Under a belt conveyor's bed, one bracket on each side hangs the roller that supports the returning belt, together with the sheet trough that guards it. From the roller's axis and the frame's inner plane, the bracket meets the underside of a frame flange 43 mm up, on two M10 bolts 50.8 mm apart and 22.2 mm outward; it holds an 11.11 mm hexagon axle, corners up, against turning, and catches two trough tabs, 1.52 mm thick, 58.3 mm apart over their outer faces, 5 to 17 mm above the axis and reaching 7.5 mm past the inner plane. Each side carries about 25 N of belt, roller and trough, must shift 5 mm either way along the conveyor to steer the belt, and is needed 600 times a year.

Steering the belt means skewing this roller, so the adjustment is in the bracket. It is an angle of 2.66 mm S235 sheet, laser-cut, bent, tumbled and powder coated.

The 41.3 mm flange has two slots, 21 × 11 mm, which let an M10 bolt travel 5 mm each way. It is 92 mm long, which leaves 10 mm of metal beyond each slot. The hanging leg tapers from 92 to 38 mm and reaches 66 mm down.

A hexagon hole of 11.5 mm across flats keeps the axle from turning. Beside it, two slots of 3 × 12.5 mm catch the trough's tabs, with 0.5 mm of play in height. The trough therefore needs no fasteners, and moves with the roller when the bracket is shifted, so its gaps to the roller stay the same. The bracket is symmetrical, so one part fits both sides.

The model, in CadQuery:

```python
"""Return bracket.

The origin lies in the frame's inner plane, level with the underside of the frame's flange and 43 mm above the roller's axis.
y is up, and z points outward.
"""

import math

import cadquery as cq

GA16 = 1.52
GA12 = 2.66
NIP_GAP = 3.5  # from a nip guard to the belt, and to its pulley or roller
BOLT_HOLE = 11
FLANGE = 41.3
GAUGE = 22.2  # line of the flange holes, from the web's inner face
TOP, DEPTH = 798, 105
BED_BOTTOM = TOP - DEPTH
HEX_HOLE = 11.5
ROLLER_D = 48.3
RETURN_Z = 650
RETURN_BOLT_PITCH = 50.8
RETURN_WIDTH, RETURN_TIP, RETURN_SHOULDER, RETURN_DEPTH = 92, 38, 22, 66
TROUGH_R = ROLLER_D / 2 + NIP_GAP + GA16
TROUGH_TAB_ZS = (5, 17)
TROUGH_SLOT = 3
TAB_PLAY = 0.25
TRACKING = 10


def gusset(width, tip, shoulder, depth, t):
    """A plate that narrows downward from a flange along y = 0."""
    bent = (
        cq.Workplane("YZ")
        .moveTo(0, FLANGE)
        .lineTo(0, 2 * t)
        .tangentArcPoint((-2 * t, 0), relative=False)
        .lineTo(-shoulder, 0)
        .lineTo(-shoulder, t)
        .lineTo(-2 * t, t)
        .tangentArcPoint((-t, 2 * t), relative=False)
        .lineTo(-t, FLANGE)
        .close()
        .extrude(width / 2, both=True)
    )
    half = [(width / 2, -shoulder), (tip / 2, -depth)]
    plate = cq.Workplane("XY").polyline(half + [(-x, y) for x, y in half[::-1]]).close().extrude(t)
    return bent.union(plate)


bracket = gusset(RETURN_WIDTH, RETURN_TIP, RETURN_SHOULDER, RETURN_DEPTH, GA12)

roller_y = RETURN_Z - BED_BOTTOM
hex_r = HEX_HOLE / math.sqrt(3)
hex_corners = [
    (hex_r * math.cos(math.radians(a)), hex_r * math.sin(math.radians(a))) for a in range(30, 390, 60)
]
hex_hole = cq.Workplane("XY", origin=(0, roller_y, 0)).polyline(hex_corners).close().extrude(GA12)

tab_y0, tab_y1 = TROUGH_TAB_ZS[0], TROUGH_TAB_ZS[1] + 2 * TAB_PLAY
tab_slots = (  # for the guard's tabs
    cq.Workplane("XY", origin=(0, roller_y + (tab_y0 + tab_y1) / 2, 0))
    .rarray(2 * TROUGH_R + TAB_PLAY - TROUGH_SLOT, 1, 2, 1)
    .rect(TROUGH_SLOT, tab_y1 - tab_y0)
    .extrude(GA12)
)

bolt_slots = (
    cq.Workplane("XZ", origin=(0, 0, GAUGE))
    .rarray(RETURN_BOLT_PITCH, 1, 2, 1)
    .slot2D(TRACKING + BOLT_HOLE, BOLT_HOLE)
    .extrude(GA12)
)

result = bracket.cut(hex_hole).cut(tab_slots).cut(bolt_slots)
```
